- Stiffens a steel shelf in a closed hospital cart.
- The shelf is a 1 mm stainless sheet, 640 mm wide and 740 mm long, with all four edges folded down 25 mm. It rests on ledges at its two short edges, so it spans the 740 mm.
- It carries 50 kg of goods, spread out. Two of these parts go under each shelf, 100 mm to each side of its middle.
- Nothing may hang below the folded edges, or the shelf will not slide onto its ledges.
- The inside is wiped with disinfectant, and the shelf's upper face is polished after welding.
- There are two shelves in a cart, so 800 are needed a year.

A plain 1 mm sheet would sag between its folded edges. Thicker sheet would add mass over the whole shelf, while a rib adds it only where it works.

I use an angle, 20 × 20 × 1.5 mm, bent from 304 sheet. One leg lies flat under the shelf for welding and the other hangs down. It ends 21 mm below the shelf's face, 4 mm short of the folded edge, so the ledges never touch it.

Each rib takes about a third of the 50 kg, or 164 N. Over its length of 735 mm that is 15 N m, which gives 97 MPa in a section of 155 mm³ and about 2 mm of sag. The sheet welded to it makes both a little less. The length leaves 1.5 mm at each end, clear of the folded edges.

The part in CadQuery (millimetres):

```python
"""Shelf rib."""

import cadquery as cq

SHEET = 1
TUBE_WALL = 1.5
ANGLE = 20
CART_SHELF = (640, 740, 25)

CORNER_RELIEF = 2.5 * SHEET
length = CART_SHELF[1] - 2 * CORNER_RELIEF
drop = ANGLE
width = ANGLE
radius = TUBE_WALL

angle = (
    cq.Workplane("YZ")
    .moveTo(width, 0)
    .lineTo(radius + TUBE_WALL, 0)
    .tangentArcPoint((0, -radius - TUBE_WALL), relative=False)
    .lineTo(0, -drop)
    .lineTo(TUBE_WALL, -drop)
    .lineTo(TUBE_WALL, -TUBE_WALL - radius)
    .tangentArcPoint((TUBE_WALL + radius, -TUBE_WALL), relative=False)
    .lineTo(width, -TUBE_WALL)
    .close()
    .extrude(length / 2, both=True)
)

result = angle
```
